The owner of a floor robot opens this flap to lift out the bin. Datum: the hinge axis, 1.7 mm below the deck on which the flap rests; fixed covers round it are 2.2 mm thick, and it must lie flush with them. The front cover ends 88.3 mm ahead of the axis, the rear one 4.5 mm ahead, with a notch 110.6 mm wide that runs on to 11 mm behind the axis. At the sides a round edge of 148.8 mm radius is centred 102 mm ahead. A pit in the shell, 110.6 mm wide, frees the hinge and runs about 11 mm behind and below it; the front wall of its deep part, 0.6 mm behind the axis, can stop the flap. Two 3 mm steel pins lie in the shell at the pit's ends. Finger wells open the front cover 52 mm to either side; 12 mm magnets lie in the deck at 118 mm, 74 mm ahead. It opens a little past upright, and takes a 10 N push at its front edge then. 50,000 a year.

The push on the open flap is the hardest load: 10 N at the front tongues, 92 mm out, is 920 N mm at the hinge. I let the plate run on 10 mm behind the axis as a heel, 110 mm wide, which swings down and meets the pit's wall at 96°. The plate there sees 920 / (110 x 2.2² / 6) = 10 MPa, well within PC-ABS, which also stands knocks.

Small stops at the knuckles would take the same moment on a few millimetres. The heel spreads it.

The plate is 2.2 mm thick, to lie flush. Two knuckles, 12 mm long, hold the pins in 3 mm holes 10 mm deep, formed by slides. Two tongues at the front edge reach over the finger wells, so a fingertip finds them.

Magnets 1 mm thick sit in pockets on the inner face, opposite those in the deck. They leave 1.2 mm of plastic above, so nothing shows outside, and no catch can wear.

CAD program (OpenSCAD, mm):

```openscad
// Lid. z runs down into the robot and y to its rear; the hinge axis, the brief's datum, lies at y = 102, z = 18.9.

$fn = 96;

DECK = 15;  // outer face of the lid and of the covers round it
LID_T = 2.2;
PLATE = DECK + LID_T;
LID_Y = [14, 96];
TRIM_R = 148.5;
HINGE_Y = 102;
HINGE_Z = 18.9;
HINGE_X = 55;
HEEL = 10;
HINGE_PIN = [3, 20];
KNUCKLE_L = 12;
KNUCKLE_R = HINGE_Z - DECK;
MAGNET_AT = [118, 28];
MAGNET_D = 12;
FINGER_AT = [52, 4.75];
SIDES = [-1, 1];
DRAFT = 0.6;
eps = 0.01;

module span(x0, x1, y0, y1) {
    translate([x0, y0]) square([x1 - x0, y1 - y0]);
}

// sketches in y and z, drawn out along x
module across(x0, x1) {
    translate([x0, 0, 0]) rotate([90, 0, 90]) linear_extrude(x1 - x0) children();
}

module lid_outline() {
    offset(r = 3) offset(delta = -3) intersection() {
        span(-160, 160, LID_Y[0], LID_Y[1]);
        circle(TRIM_R - 0.4, $fn = 720);
    }
    span(-HINGE_X, HINGE_X, LID_Y[1] - 1, HINGE_Y + HEEL);
    // tongues over the finger wells
    for (side = SIDES)
        translate([side * FINGER_AT[0], LID_Y[0]])
            offset(r = 2) square([22 - 4, 8 - 4], center = true);
}

module knuckle_profile() {
    intersection() {
        translate([HINGE_Y, HINGE_Z]) circle(KNUCKLE_R);
        span(0, 200, HINGE_Z - eps, 30);
    }
    // rooted in the plate
    span(HINGE_Y - KNUCKLE_R, HINGE_Y + KNUCKLE_R, PLATE - 1, HINGE_Z);
}

// The right-hand knuckle, its ends drafted from the plate up.
module knuckle() {
    x0 = HINGE_X - KNUCKLE_L;
    inset = 10 * tan(DRAFT);
    intersection() {
        across(x0 - 1, HINGE_X + 1) knuckle_profile();
        translate([0, HINGE_Y, 0]) rotate([90, 0, 0])
            linear_extrude(20, center = true)
                polygon([
                    [x0, DECK], [HINGE_X, DECK], [HINGE_X, PLATE],
                    [HINGE_X - inset, PLATE + 10], [x0 + inset, PLATE + 10], [x0, PLATE]
                ]);
    }
}

difference() {
    union() {
        translate([0, 0, DECK]) linear_extrude(LID_T) lid_outline();
        knuckle();
        mirror([1, 0, 0]) knuckle();
    }
    for (side = SIDES) {
        translate([side * MAGNET_AT[0], MAGNET_AT[1], PLATE - 1])
            cylinder(d = MAGNET_D + 0.1, h = 1 + eps);
        translate([side * (HINGE_X - HINGE_PIN[1] / 2), HINGE_Y, HINGE_Z])
            rotate([0, side * 90, 0])
                cylinder(d = HINGE_PIN[0], h = HINGE_PIN[1] / 2 + eps);
    }
}
```
